The air cylinder of a spray gun is closed at the back by this part, which also backs the needle's spring and carries the screw that limits the stroke. From the body's rear face, 31 mm across, an M27 × 1 thread goes 6 mm deep. The spring is 14 mm outside, stands on the piston 14 mm inside that face and must be 16 mm long with the needle shut. The piston moves back 3 mm, and its 10 mm stem then meets an M8 × 1 stop screw on the axis, which has a lock nut. Air drives the piston with 271 N. The space behind the piston must breathe. It is opened for service; 20 a year.

The spring's length fixes the depth of the pocket: its floor lies 2 mm behind the body's rear face. The pocket is 15 mm wide, so it guides the 14 mm spring and leaves room for the stem.

A 32 mm flange stops on the body, which puts the pocket floor in the right place every time the cap is refitted. The M27 × 1 thread ahead of it is 3 mm long, with a relief behind so that the flange seats. On the axis an 18 mm boss makes the M8 × 1 thread 6 mm long, since the stop screw takes the piston's push, and gives the lock nut a face.

A 1.5 mm hole beside the boss lets air in and out as the piston moves. The cap is turned from aluminium in two chuckings: thread and spring seat first, then boss and stop thread. With flange and boss both smooth and round, no spanner could tighten it or undo it for service, so the boss then gets two milled flats, 16 mm across and over its full 4 mm height. The lock nut, 15 mm over its corners, still has its whole face and lets the spanner past.

The model, in CadQuery:

```python
"""Rear cap. z runs back along the gun's axis, and the body's rear face is at z = 80."""

import cadquery as cq

GUN_BACK = 80
CAP_SEAT_D, CAP_SEAT, CAP_SHOULDER, CAP_BACK = 15, 82, 84, 88
CAP_FRONT = 75.5
CHAMFER = 0.5
STROKE_TAP = 8  # M8 x 1, cut at the size of the thread
CAP_VENT_D, CAP_VENT_RADIUS = 1.5, 10.5
CAP_FLATS = 16  # across the boss, for the spanner that tightens and opens the cap

# half section: (radius, z)
REAR_CAP = [
    (CAP_SEAT_D / 2, CAP_FRONT),
    (27 / 2 - CHAMFER, CAP_FRONT),
    (27 / 2, CAP_FRONT + CHAMFER),
    (27 / 2, 78.5),
    (25.6 / 2, 78.5),
    (25.6 / 2, GUN_BACK),
    (32 / 2, GUN_BACK),
    (32 / 2, CAP_SHOULDER - CHAMFER),
    (32 / 2 - CHAMFER, CAP_SHOULDER),
    (18 / 2, CAP_SHOULDER),
    (18 / 2, CAP_BACK - CHAMFER),
    (18 / 2 - CHAMFER, CAP_BACK),
    (0, CAP_BACK),
    (0, CAP_SEAT),
    (CAP_SEAT_D / 2, CAP_SEAT),
]

cap = cq.Workplane("XZ").polyline(REAR_CAP).close().revolve(360, (0, 0, 0), (0, 1, 0))

# stroke screw's thread, through to the seat
cap = (
    cap.copyWorkplane(cq.Workplane("XY", origin=(0, 0, CAP_BACK)))
    .pushPoints([(0, 0)])
    .hole(STROKE_TAP, CAP_BACK - CAP_SEAT)
)

# vent, beside the boss
cap = (
    cap.copyWorkplane(cq.Workplane("XY", origin=(0, 0, CAP_SHOULDER)))
    .pushPoints([(0, -CAP_VENT_RADIUS)])
    .hole(CAP_VENT_D, CAP_SHOULDER - CAP_FRONT)
)

# spanner flats
flats = (
    cq.Workplane("XY", origin=(0, 0, CAP_SHOULDER))
    .pushPoints([(-CAP_FLATS, 0), (CAP_FLATS, 0)])
    .rect(CAP_FLATS, 3 * CAP_FLATS)
    .extrude(CAP_BACK - CAP_SHOULDER)
)

result = cap.cut(flats)
```
